A servo motor's signal lead enters at the top rear, under this cover. Datum: the middle of the foot on a flat pad; x right, y rearward, z up.

- Pad: x ±13.8, y from -9.6 to 7.5. Ahead of it the surface drops by 1.7 mm. Another cover begins at y = -17.1.
- M2 x 12 screws at (-9.4, -4.5), (-9.4, 4.5) and (9.4, 4.5), into threads 3.8 mm deep below the pad.
- A 9 x 4.6 mm window at (0, 1.8) passes six thin cores, which need a bow above it.
- Lead: 5.5 mm, rising at (7.2, -11.3). A hexagonal sleeve on it, 6.6 mm across flats and 2.8 mm long, starts at z = 8.2. Hold it against 60 N of pull, and against twist.
- Below the sleeve a 7.4 mm rubber elbow turns rearward at z = 3.7, with a neck 5.7 mm wide to be squeezed.
- A gasket 1.4 mm high when free seals the foot.
- At most 15 mm high; IP67; 100 °C; 30,000 a year.

The lead comes up ahead of the pad, so the cover is a box with a round hood on its front. Both are one moulding in PBT-GF30, stiff enough at heat to keep the rubber squeezed.

The box is 24.4 x 14.6 x 11.8 mm, with 2 mm walls at the foot, a 1.7 mm roof for the cores' bow, and 4° of draft outside. Notches in three corners seat the screws at z = 8.8. A 1.1 mm rebate inside a 0.8 mm skirt squeezes the gasket by a fifth.

The hood is 10.8 mm across and 12.6 mm high. Inside, a round room takes the elbow, and above it a hexagon 6.7 mm across flats stops the sleeve from twisting. The 1.5 mm roof takes the pull: 60 N over a ring 6.6 mm across is about 2 MPa in shear. A 5.7 mm hole guides the lead. A doorway 5.4 mm wide squeezes the elbow's neck. All inner shapes open downward, so one core forms them.

The part in build123d (millimetres):

```python
"""Encoder cap. A stiff hood on its front shuts in the elbow. The hood's roof takes the lead's pull, the hole in it a side load, and the hexagon a twist."""

import math
from build123d import *

SMALL_HOLE = 2.3
CAP_DRAFT, CAP_R, CAP_EDGE_R, NOTCH_W = 4, 2, 0.8, 4.6
CAP_WALL, CAP_ROOF, SKIRT, COLUMN_W = 2, 1.7, 0.8, 7.2
GASKET_ROOM = 1.1
SIGNAL_W = 24.4
SIGNAL_L = 14.6
SIGNAL_H = 11.8
SIGNAL_SCREW_X, SIGNAL_SCREW_Y, SIGNAL_SEAT, SIGNAL_CABLE_D = 9.4, 4.5, 8.8, 5.5
ELBOW_X, ELBOW_OUT, HOOD_D, HOOD_H = 7.2, 4, 10.8, 12.6
ELBOW_UP = 3.7
ELBOW_D = 7.4
ELBOW_H = 4.5
HOOD_PLAY = 0.2
SIGNAL_SLOT_W = 5.4
SIGNAL_CLAMP = (6.6, 2.8)
CLAMP_PLAY = 0.1
UPRIGHT = (Align.CENTER, Align.CENTER, Align.MIN)


def slope(angle):
    return math.tan(math.radians(angle))


SIGNAL_CORNERS = [(-SIGNAL_SCREW_X, -SIGNAL_SCREW_Y), (-SIGNAL_SCREW_X, SIGNAL_SCREW_Y), (SIGNAL_SCREW_X, SIGNAL_SCREW_Y)]  # the lead takes the fourth


def signal_plan(inset=0.0):
    with BuildSketch() as plan:
        RectangleRounded(SIGNAL_W - 2 * inset, SIGNAL_L - 2 * inset, max(CAP_R - inset, 1))
    return plan.sketch


SIGNAL = dict(plan=signal_plan, height=SIGNAL_H, screws=SIGNAL_CORNERS, seat=SIGNAL_SEAT, slot=(ELBOW_X, -SIGNAL_L / 2, ELBOW_UP, SIGNAL_SLOT_W))


def bays(screws, width, z=0):
    """A bay round each of a cap's screws, open to its side or to its corner."""
    with BuildSketch(Plane.XY.offset(z)) as outlines:
        for x, y in screws:
            with Locations((x + math.copysign(5, x), y + math.copysign(5, y) * bool(y))):
                if y:
                    RectangleRounded(10 + width, 10 + width, width / 2)
                else:
                    SlotCenterToCenter(10, width)
    return outlines.sketch


def arch(x, y, up, width, foot):
    """A doorway in the plane across y: round about the cable, with sides that lean in from its foot."""
    lean = (up - foot) * slope(2)
    with BuildSketch(Plane((x, y, 0), x_dir=(1, 0, 0), z_dir=(0, -1, 0))) as doorway:
        with BuildLine():
            Polyline((-width / 2, up), (-width / 2 - lean, foot), (width / 2 + lean, foot), (width / 2, up))
            ThreePointArc((width / 2, up), (0, up + width / 2), (-width / 2, up))
        make_face()
    return doorway.sketch


def cap_room(plan, height, screws, seat, slot):
    with BuildPart() as rebate:
        extrude(plan(SKIRT), GASKET_ROOM)
        extrude(bays(screws, NOTCH_W), GASKET_ROOM, mode=Mode.SUBTRACT)
    with BuildPart() as room:
        extrude(plan(CAP_WALL), height - CAP_ROOF, taper=CAP_DRAFT)
        extrude(bays(screws, COLUMN_W), height, taper=-1, mode=Mode.SUBTRACT)
        add(rebate.part)
        extrude(arch(slot[0], slot[1] - 1, *slot[2:], 0), -CAP_WALL - 2, mode=Mode.ADD)
    return room.part


def cap(plan, height, screws, seat, slot):
    with BuildPart() as shell:
        extrude(plan(), height, taper=CAP_DRAFT)
        fillet(shell.edges().group_by(Axis.Z)[-1], CAP_EDGE_R)
        extrude(bays(screws, NOTCH_W, seat), height - seat, taper=-2, mode=Mode.SUBTRACT)
        add(cap_room(plan, height, screws, seat, slot), mode=Mode.SUBTRACT)
        with Locations(*screws):
            Cone(SMALL_HOLE / 2 + 0.15, SMALL_HOLE / 2, seat, align=UPRIGHT, mode=Mode.SUBTRACT)
    return shell.part


HOOD_AT = (ELBOW_X, -SIGNAL_L / 2 - ELBOW_OUT)
SIGNAL_CLAMP_UP = ELBOW_UP + ELBOW_H


def hood_room():
    """Open below, for the elbow; above that a hexagon for the clamp, and the lead's hole in the roof."""
    x, y, up, width = SIGNAL["slot"]
    flats, length = SIGNAL_CLAMP
    with BuildPart() as room:
        with Locations(HOOD_AT):
            Cone(ELBOW_D / 2 + HOOD_PLAY + SIGNAL_CLAMP_UP * slope(1), ELBOW_D / 2 + HOOD_PLAY, SIGNAL_CLAMP_UP, align=UPRIGHT)
            Cylinder((SIGNAL_CABLE_D + HOOD_PLAY) / 2, HOOD_H, align=UPRIGHT)
        with BuildSketch(Plane.XY.offset(SIGNAL_CLAMP_UP)):
            with Locations(HOOD_AT):
                RegularPolygon((flats + CLAMP_PLAY) / 2, 6, major_radius=False, rotation=30)
        extrude(amount=length + CLAMP_PLAY)
        extrude(arch(x, HOOD_AT[1], up, width, 0), -ELBOW_OUT - CAP_WALL - 1)
    return room.part


with BuildPart() as hood:
    with Locations(HOOD_AT):
        Cone(HOOD_D / 2, HOOD_D / 2 - HOOD_H * slope(1.5), HOOD_H, align=UPRIGHT)
    fillet(hood.edges().group_by(Axis.Z)[-1], CAP_EDGE_R)
    with BuildSketch():
        with Locations(HOOD_AT):
            Rectangle(SIGNAL_W - 2 * ELBOW_X, ELBOW_OUT + CAP_R + 1, align=(Align.CENTER, Align.MIN))
    extrude(amount=SIGNAL_H - 1, taper=CAP_DRAFT)
with BuildPart() as shell:
    add(cap(**SIGNAL))
    add(hood.part)
    add([cap_room(**SIGNAL), hood_room()], mode=Mode.SUBTRACT)

result = shell.part
```
